A steel tube, 40 mm outside, hangs down the middle of a palletizing robot's turning axis and guides its supply leads. Your part holds that tube, permanently joined to it. One per robot, 100 a year.

Datum: the turning axis and the turntable's top; x to the right, y to the rear. Two posts stand at (±85, -160), their tops 61 mm up, each with an M10 thread. The tube must hang on the axis inside a turning bore of 44 mm without touching it. A belt pulley turns below, with its top at 51 mm. A motor plate begins at x = 89 for y between -102 and 102, and another on the left reaches in to x = -91 for y between -108 and 121, both at the same height as the post tops.

The leads twist as the robot turns, and a fitter may pull on them with 200 N. To change the belt, plate and tube are freed and lifted about 40 mm together, so the fixing must come off quickly from above.

With both posts on one side, this is a flat arm that reaches 160 mm out to the axis. It is laser-cut from 6.35 mm S235 and blackened with its tube.

The outline is the band round three circles: 16 mm radius at each post and 34 mm round the tube. It is widest at the posts, where the bending is greatest. The plate is held only at its two ears, so only they are counted: 200 N x 160 mm on 2 x (32 - 11) = 42 mm of net width gives 113 MPa, under half the 235 MPa at which the steel yields. Towards the tube it narrows and stays clear of both motor plates.

The tube passes through a 40.4 mm hole and is welded in; 0.2 mm a side lets it be set upright first. It has only 2 mm of room round it in the turning bore. The plate's underside rests on the posts, 10 mm above the pulley. Two 11 mm holes take M10 screws from above, so two screws free the whole unit.

CAD program (CadQuery, mm):

```python
"""Seat plate. The turning axis is at x = y = 0; z = 0 is the plate's underside, 61 mm above the turntable's top."""

from math import acos, atan2, cos, degrees, hypot, radians, sin
import cadquery as cq

T6 = 6.35
CLEAR = {3: 3.4, 4: 4.5, 5: 5.5, 6: 6.6, 8: 9, 10: 11, 12: 13.5, 16: 17.5, 20: 22}
WELD_GAP = 0.2  # a side, between pieces that are set into each other and welded


def polar(r, angle, about=(0, 0)):
    return about[0] + r * cos(radians(angle)), about[1] + r * sin(radians(angle))


CABLE_TUBE_D = 40
SEAT_POSTS = [(85, -160), (-85, -160)]


def band_outline(*circles):
    """The outline that a band takes round circles (centre, radius), given anticlockwise."""
    following = [*circles[1:], circles[0]]
    ways = [
        degrees(atan2(b[1] - a[1], b[0] - a[0]) - acos((ra - rb) / hypot(b[0] - a[0], b[1] - a[1])))
        for (a, ra), (b, rb) in zip(circles, following)
    ]
    centre, r = circles[0]
    outline = cq.Workplane("XY").moveTo(*polar(r, ways[0], centre))
    for (centre, r), way, next_way in zip(following, ways, [*ways[1:], ways[0]]):
        turn = (next_way - way) % 360
        outline = outline.lineTo(*polar(r, way, centre)).threePointArc(
            polar(r, way + turn / 2, centre), polar(r, next_way, centre)
        )
    return outline.close()


result = (
    band_outline((SEAT_POSTS[0], 16), ((0, 0), 34), (SEAT_POSTS[1], 16))
    .extrude(T6)
    .faces(">Z")
    .workplane(origin=(0, 0, 0))
    .hole(CABLE_TUBE_D + 2 * WELD_GAP)
    .pushPoints(SEAT_POSTS)
    .hole(CLEAR[10])
)
```
